One armrest of a wheelchair hangs on this part alone; 40 a year. Datum: the front face of the steel plate inside the backrest, on the chair's middle plane, at the armrest joint's height. x forward, y outward.

The plate is 8 thick. A slot 11.3 wide runs through it at the datum's height, from y 45 to its edge at y 120. This part may be joined to the slot's edges there, with its axis at x 7. From there it turns forward into the armrest, whose socket lies on y 243, starts at x 80 and is 49 deep. The socket is bored to suit, up to 20 across. The armrest must neither turn nor pull off.

A 4 mm cable in a sleeve 6.8 across runs inside from end to end on one side of the chair.

Load: 760 N down, leaning 15° outward, at x 312, y 250, 10 below the datum. It must not yield. It is visible and should look slim.

The load's downward part is 734 N. At the plate's edge it twists the rod with 734 x 305 = 224 N m and, with the sideways part, bends it with 111 N m.

The sleeve needs a bore of 7, and the socket allows 20 outside. A tube of 18 x 5.5 has a section modulus of 559 mm³: 199 MPa of bending and 200 of shear, 399 combined. Structural steel yields at 355. I use 42CrMo4, bent soft, welded to the plate, then hardened and tempered as one, so no soft zone stays beside the weld. It then yields at 900 or more.

The rod starts at y 45 and lies 2 deep in the plate's slot for 75, welded along both edges. The bend has a centre-line radius of 65, which leaves 8 of straight tube before the socket. The leg then fills the socket's 49.

A 4.1 cross hole, 11 from the tip, takes a screw's point, which stops the armrest from turning or sliding off.

CAD program (FreeCAD, mm):

```python
"""Link rod. Here X runs outward and Y forward, from the centre of the rod's inner end: x 7, y 45 in the brief."""

import FreeCAD as App
import Part
from FreeCAD import Vector

ROD_D, ROD_WALL = 18, 5.5
ROD_BEND = 65
ROD_AT = 243
ROD_FROM = 45
ROD_LEG = 57
DOG_HOLE = 4.1
DOG_FROM_TIP = 11
ROD_RUN = ROD_AT - ROD_BEND - ROD_FROM


def rod_shaped(diameter, beyond=0):
    run = Part.makeCylinder(diameter / 2, ROD_RUN + beyond, Vector(-beyond, 0, 0), Vector(1, 0, 0))
    section = Part.Face(Part.Wire(Part.makeCircle(diameter / 2, Vector(ROD_RUN, 0, 0), Vector(1, 0, 0))))
    bend = section.revolve(Vector(ROD_RUN, ROD_BEND, 0), Vector(0, 0, 1), 90)
    leg = Part.makeCylinder(diameter / 2, ROD_LEG + beyond, Vector(ROD_RUN + ROD_BEND, ROD_BEND, 0), Vector(0, 1, 0))
    return run.multiFuse([bend, leg]).removeSplitter()


ROD_DOG = Vector(ROD_RUN + ROD_BEND, ROD_BEND + ROD_LEG - DOG_FROM_TIP, 0)

rod = rod_shaped(ROD_D).cut(rod_shaped(ROD_D - 2 * ROD_WALL, beyond=1))
rod = rod.cut(Part.makeCylinder(DOG_HOLE / 2, 2 * ROD_D, ROD_DOG - Vector(0, 0, ROD_D)))

result = rod
Part.show(result)
```
